Cables enter this motor through its rear cover, which also shelters the encoder and the plugs. Measure from the open face.

- It fits over a round spigot, 73.97 mm across and 6 mm long, with an O-ring.
- The plate behind that spigot is 81.5 mm square, with M4 threads at the corners of a 70 mm square. Screws come from the rear.
- Coiled leads inside reach 34 mm back and need a round space 73 mm across.
- Two cable glands, M16 x 1.5 and M12 x 1.5, stand side by side on one flat side. Each has 6 mm of thread and seals on that face.
- Length up to 60 mm; outline within 90 mm square.
- It must come off with hand tools although the O-ring grips it.
- IP65, hose water included.
- Quantity: 1,000 a year.

A deep drawn or cast cup would need tooling and still want a bored seal seat and flat gland faces. For 1,000 a year I mill it from 6061-T6 block and anodise it.

It is 81.5 mm square to match the plate, and 40 mm long with a 3 mm floor, so the leads have 37 mm. The seal seat is 74 mm across and 7 mm deep, with a 30 degree lead-in that eases it over the O-ring. Beyond it the bore drops to 73.4 mm.

The glands stand 13.5 mm to each side of the middle and 20 mm from the open face. A round bore in a square block leaves more metal there: 6.6 mm on the hole's centreline, against about 4 mm at the middle of the side. That gives the threads more length.

The M4 screws run the full length through the corners, outside the seal. Two notches in the opposite edge, 10 mm wide and 1.5 mm deep, take a screwdriver to break the O-ring's grip.

The part in FreeCAD (millimetres):

```python
"""Rear cover. Origin on the open face."""

from math import radians, tan

import FreeCAD as App
import Part
from FreeCAD import Vector

WIDTH = 81.5
CLIP = 4
COVER_L = 40
LEAD_IN, SEAL_LEAD_ANGLE = 0.5, 30
COVER_SQUARE = 70
M4_CLEAR, M4_SINK_D, M4_SINK_H = 4.5, 7.5, 4.5
SPIGOT_L = 6
COVER_BORE_D = 74
COVER_ROOM_D = 73.4
COVER_FLOOR = 3
PRY_X, PRY_W, PRY_IN, PRY_L, PRY_R = 22, 10, 3.5, 1.5, 2.5  # two notches under the cover take a screwdriver
SEAL_LEAD_L = LEAD_IN / tan(radians(SEAL_LEAD_ANGLE))
POWER_GLAND, SIGNAL_GLAND = (16, 19, 18, 9), (12, 15, 17, 6)
GLAND_X, GLAND_IN = 13.5, 20
COVER_SCREWS = [(x * COVER_SQUARE / 2, y * COVER_SQUARE / 2) for x, y in ((1, 1), (-1, 1), (-1, -1), (1, -1))]
GLANDS = [(GLAND_X, POWER_GLAND), (-GLAND_X, SIGNAL_GLAND)]


def frame_square(z=0):
    """The cover's outline: a square with clipped corners."""
    a = WIDTH / 2
    b = a - CLIP
    points = [(a, -b), (a, b), (b, a), (-b, a), (-a, b), (-a, -b), (-b, -a), (b, -a), (a, -b)]
    return Part.Face(Part.makePolygon([Vector(x, y, z) for x, y in points]))


SPIGOT_SEAT_L = SPIGOT_L + 1

floor = COVER_FLOOR - COVER_L
cover = frame_square(-COVER_L).extrude(Vector(0, 0, COVER_L))

lead = Part.makeCone(COVER_BORE_D / 2, COVER_BORE_D / 2 + LEAD_IN, SEAL_LEAD_L, Vector(0, 0, -SEAL_LEAD_L))
bore = Part.makeCylinder(COVER_BORE_D / 2, SPIGOT_SEAT_L - SEAL_LEAD_L, Vector(0, 0, -SPIGOT_SEAT_L))
room = Part.makeCylinder(COVER_ROOM_D / 2, -SPIGOT_SEAT_L - floor, Vector(0, 0, floor))
cover = cover.cut(lead.fuse([bore, room]))

for x, y in COVER_SCREWS:
    base = Vector(x, y, -COVER_L)
    hole = Part.makeCylinder(M4_CLEAR / 2, COVER_L, base)
    sink = Part.makeCylinder(M4_SINK_D / 2, M4_SINK_H, base)
    cover = cover.cut(hole.fuse(sink))

for x, (thread, *_) in GLANDS:
    cover = cover.cut(Part.makeCylinder(thread / 2, WIDTH / 2, Vector(x, 0, -GLAND_IN), Vector(0, 1, 0)))

for x in (PRY_X, -PRY_X):
    notch = Part.makeBox(PRY_W, 2 * PRY_IN, PRY_L, Vector(x - PRY_W / 2, -WIDTH / 2 - PRY_IN, -PRY_L))
    upright = [e for e in notch.Edges if abs(e.Vertexes[0].Z - e.Vertexes[1].Z) > PRY_L / 2]
    cover = cover.cut(notch.makeFillet(PRY_R, upright))

result = cover.removeSplitter()
Part.show(result)
```
